This hub turns on a fixed journal, takes the drive from a pinion and carries a removable wheel rim. Distances run inward from its outboard face.

- Bearings: two, 125 mm outside and 13 wide, at 1–14 and 19–32 mm.
- Pinion: 14 teeth, module 1.5, 20°, shifted by +0.3, at 33–51.5 mm, its axis 49.5 mm from the hub's. The hub turns at 14/80 of its speed.
- Rim: 150 H7 bore with a 3 mm chamfer at its inner mouth, slid on from outboard as far as 57 mm. It is held to the outboard face by four M5 screws on a 140 mm circle and clocked by two 6 mm dowels on a 138 mm circle, at 45° and 225° from a screw.
- Seal: 150 mm outside, 7 wide, at 58–65 mm.
- Fixed parts: a nose up to 133 mm across reaches in to 53 mm. A wall stands at 66 mm, with 164 mm of free diameter before it.
- Loads: 138 N m at the teeth; 4,905 N down and 2,450 N sideways at the tyre, 90 mm from the axis.
- 2,000 a year, running in grease.

Gear, bearing seat and rim pilot must run true to each other, so I make them one piece. It is turned from heavy 42CrMo4 tube, and the teeth are broached and then induction-hardened.

The 80 teeth have their roots at 124.65 mm, just inside the 124.98 mm bearing seat, and the bore widens to 138 mm behind them. A broach can therefore pass straight through. The tooth ends also form the bearing's shoulder. The load is 138/0.06 = 2,300 N, so each root is one full arc, without a sharp corner to start a crack. Behind the roots at least 9.7 mm of steel remains.

The pilot measures 149.96 mm, which leaves the rim 0.04 mm of play: it slides off by hand but sits centred. A 144 mm waist leaves two lands to grind. At the inner end a 158 mm collar gives the seal's bore a 4 mm wall and stays clear of the frame.

CAD program (FreeCAD, mm):

```python
"""Ring gear hub. Runs on the wheel bearings and carries the rim.

z runs outboard along the axle; the outboard face, from which the brief measures inward, lies at z = 17.
"""

import FreeCAD as App
import Part
from FreeCAD import Vector
from math import acos, cos, degrees, hypot, pi, radians, sin, tan

LEAD_IN = 0.5
N7 = -0.02
QUARTERS = (0, 90, 180, 270)
RIM_D = 158
RIM_CIRCLE = 140
RIM_M = 5
RIM_THREAD = 10.5
RIM_DOWEL_R, RIM_DOWEL_ANGLES = 69, (45, 225)
LARGE_DOWEL = (6, 16)
LARGE_DOWEL_DEPTH = 9
WHEEL_HUB_Z, WHEEL_COLLAR_Z = (-48, 17), -40.5
PILOT_D, PILOT_PLAY, PILOT_MOUTH, HUB_WAIST_D, HUB_WAIST_Z = 150, 0.04, 3, 144, (-24, -4)  # H7/g6
WHEEL_BEARING = (100, 125, 13)
HOUSING_SEAL = (135, 150, 7)
MODULE, PRESSURE_ANGLE, SHIFT, BACKLASH = 1.5, 20, 0.3, 0.06
RING_TEETH = 80
RING_Z = (-34, -15)
RING_BORE = 118.5
RING_ROOT_H = MODULE / 4  # the ring's tip clearance, filled by one arc: its hardened teeth have a full round root
TRACK_Z = -41


def polar(radius, angle):
    return Vector(radius * cos(radians(angle)), radius * sin(radians(angle)), 0)


def tip_d(count, shift=0.0):
    return MODULE * (count + 2 + 2 * shift)


RIM_SCREWS = [polar(RIM_CIRCLE / 2, a) for a in QUARTERS]
RIM_DOWELS = [polar(RIM_DOWEL_R, a) for a in RIM_DOWEL_ANGLES]
WHEEL_HUB_PROFILE = [
    (HOUSING_SEAL[1], WHEEL_HUB_Z[0], 0.8), (RIM_D, WHEEL_HUB_Z[0], 1), (RIM_D, WHEEL_COLLAR_Z, 0.3), (PILOT_D - PILOT_PLAY, WHEEL_COLLAR_Z, PILOT_MOUTH),
    (PILOT_D - PILOT_PLAY, HUB_WAIST_Z[0] - 5), (HUB_WAIST_D, HUB_WAIST_Z[0]), (HUB_WAIST_D, HUB_WAIST_Z[1]), (PILOT_D - PILOT_PLAY, HUB_WAIST_Z[1] + 5),
    (PILOT_D - PILOT_PLAY, WHEEL_HUB_Z[1], 1), (WHEEL_BEARING[1] + N7, WHEEL_HUB_Z[1], LEAD_IN), (WHEEL_BEARING[1] + N7, RING_Z[1]),
    (RING_BORE, RING_Z[1], LEAD_IN), (RING_BORE, RING_Z[0], LEAD_IN), (138, RING_Z[0]), (142, TRACK_Z), (HOUSING_SEAL[1], TRACK_Z)]


def chamfered(profile):
    """The corners (diameter, station) of a closed profile, with its chamfers cut."""
    corners = []
    for k, (d, z, *size) in enumerate(profile):
        for other in (profile[k - 1], profile[(k + 1) % len(profile)]) if size else ():
            share = size[0] / hypot((other[0] - d) / 2, other[1] - z)
            corners.append((d + (other[0] - d) * share, z + (other[1] - z) * share))
        if not size:
            corners.append((d, z))
    return corners


def half_section(profile):
    points = [Vector(d / 2, 0, z) for d, z in chamfered(profile)]
    return Part.Face(Part.makePolygon(points + points[:1]))


def holes(places, d, start, end):
    """Holes along the axle, from one station down to another."""
    return [Part.makeCylinder(d / 2, start - end, place + Vector(0, 0, end)) for place in places]


def tooth_outline(count, shift, thinning, inner_d, outer_d, crown=0.0):
    """Involute teeth, one of them on +x; crown is the height of an arc that rounds each tip."""
    alpha = radians(PRESSURE_ANGLE)
    base_r = MODULE * count / 2 * cos(alpha)
    pitch_half = (pi / 2 + 2 * shift * tan(alpha) - thinning / MODULE) / count
    foot_r = max(base_r, inner_d / 2)
    radii = [foot_r + (outer_d / 2 - crown - foot_r) * k / 4 for k in range(5)]
    flank = [(r, degrees(pitch_half + tan(alpha) - alpha - tan(acos(base_r / r)) + acos(base_r / r))) for r in radii]
    pitch = 360 / count
    rising_points = [polar(r, -half) for r, half in flank]
    falling_points = [polar(r, half) for r, half in reversed(flank)]
    rising = Part.BSplineCurve()
    rising.interpolate(rising_points)
    falling = Part.BSplineCurve()
    falling.interpolate(falling_points)
    tip = Part.Arc(rising_points[-1], Vector(outer_d / 2, 0, 0), falling_points[0])
    root = Part.Arc(falling_points[-1], polar(inner_d / 2, pitch / 2), polar(foot_r, pitch - flank[0][1]))
    tooth = [curve.toShape() for curve in (rising, tip, falling, root)]
    edges = [edge.rotated(Vector(0, 0, 0), Vector(0, 0, 1), k * pitch) for k in range(count) for edge in tooth]
    return Part.Face(Part.Wire(edges))


def ring_teeth():
    return tooth_outline(RING_TEETH, SHIFT, -BACKLASH, RING_BORE - 0.4, tip_d(RING_TEETH, SHIFT) + 2 * RING_ROOT_H, crown=RING_ROOT_H)


face = WHEEL_HUB_Z[1]
hub = half_section(WHEEL_HUB_PROFILE).revolve(Vector(0, 0, 0), Vector(0, 0, 1), 360)
hub = hub.cut(ring_teeth().translated(Vector(0, 0, RING_Z[0])).extrude(Vector(0, 0, RING_Z[1] - RING_Z[0])))
hub = hub.cut(holes(RIM_SCREWS, RIM_M, face, face - RIM_THREAD)
              + holes(RIM_DOWELS, LARGE_DOWEL[0] - 0.02, face, face - LARGE_DOWEL_DEPTH))

result = hub
Part.show(result)
```
